A switchgear room's door leaf is a glued sandwich, 50 mm thick, with a foam core and an inner sheet. Design its outer skin; 200 are needed a year. Sizes are from the leaf's left edge, seen from outside, and its mid-height.

- Edging surrounds the panel. Its grooves leave 911 mm of width, from 27 to 938 mm, and 1,946 mm of height. It covers the skin up to 45 mm from the leaf's edges. Ten 4 mm rivets fix it to the skin: at 38 and 927 mm, each 945 mm above, 945 mm below and 40 mm below the middle; and at 60 and 905 mm, each 962 mm above and below it.
- A louvre is set in at 482.5 mm, 700 mm below the middle. Its body is 335 x 170 mm, its rim 405 x 240 mm.
- A lock case, 85 x 175 mm, sits at 105 mm, 40 mm below the middle. Its 12 mm spindle passes at its centre and a 23 mm key cylinder 42 mm lower. Two M4 screws pass 27 mm left and 83.5 mm up, and 27 mm right and 83.5 mm down.
- Gales press with 0.7 kPa.
- It faces sun and rain, and the public can touch it.

In a sandwich the skin carries only pull and push, so it can be thin. If the leaf spanned its full height alone, 0.7 kPa would give 700 x 1.946² / 8 = 331 Nm per metre of width. Over the 49.4 mm between the skins that is 6.7 kN/m, or 11 MPa in 0.6 mm of steel. I use galvanised sheet of that thickness, laser-cut flat, with a thin coat of polyester paint against the weather.

It measures 910 x 1,945 mm, 0.5 mm short of the grooves on every side, and comes out of a 1,000 x 2,000 mm sheet. The edging covers its cut edges.

The louvre's opening is 335.6 x 170.6 mm, only 0.3 mm clear all round, and the rim hides it. The lock's holes have more room: 20 mm for the spindle, 24 mm for the cylinder and 6 mm for the screws. The lock case covers them and guides the spindle itself.

Ten 4.2 mm holes round the border take the rivets of the edging.

The part in OpenSCAD (millimetres):

```openscad
// LV right skin.

$fn = 96;

TAPPING_CLEAR = 6;
RIVET_HOLE = 4.2;
PLAY = 0.5;  // between the skin's edge and the edging's groove, on each side
LEAF_W = 965;
LEAF_H = 2000;
EDGE_W = 45;
EDGE_T = 2;
BEAD_W = 27;
SKIN_T = 0.6;
LOCK_IN = 105;
LOCK_Z = -40;
RIVET_IN = 38;
RAIL_RIVET_IN = 60;
STILE_RIVET_ZS = [-945, 945, LOCK_Z];
LOUVRE_W = 405;
LOUVRE_H = 240;
LOUVRE_Z = -700;
LOUVRE_RIM = 37;
LOUVRE_PLAY = 0.6;
CYLINDER_Z = -42;
CYLINDER_HOLE = 24;
SPINDLE_HOLE = 20;
LOCK_SCREWS = [[-27, 83.5], [27, -83.5]];

green_middle = (EDGE_W + LEAF_W - EDGE_W) / 2;
right = LEAF_W - BEAD_W;

function span(size, middle = 0) = [middle - size / 2, middle + size / 2];

function grid(us, vs) = [for (u = us, v = vs) [u, v]];

module circles(points, d) {
    for (point = points)
        translate(point) circle(d = d);
}

module edging_rivets() {
    circles(grid([RIVET_IN, 2 * green_middle - RIVET_IN], STILE_RIVET_ZS), RIVET_HOLE);
    circles(grid([RAIL_RIVET_IN, 2 * green_middle - RAIL_RIVET_IN], span(LEAF_H - 2 * RIVET_IN)), RIVET_HOLE);
}

module louvre_opening() {
    square([for (size = [LOUVRE_W, LOUVRE_H]) size - 2 * (LOUVRE_RIM - EDGE_T) + LOUVRE_PLAY], center = true);
}

module lock_holes() {
    circles([[0, 0]], SPINDLE_HOLE);
    circles([[0, CYLINDER_Z]], CYLINDER_HOLE);
    circles(LOCK_SCREWS, TAPPING_CLEAR);
}

linear_extrude(height = SKIN_T)
    difference() {
        translate([BEAD_W + PLAY, -LEAF_H / 2 + BEAD_W + PLAY])
            square([right - BEAD_W - 2 * PLAY, LEAF_H - 2 * (BEAD_W + PLAY)]);
        translate([green_middle, LOUVRE_Z]) louvre_opening();
        translate([LOCK_IN, LOCK_Z]) lock_holes();
        edging_rivets();
    }
```
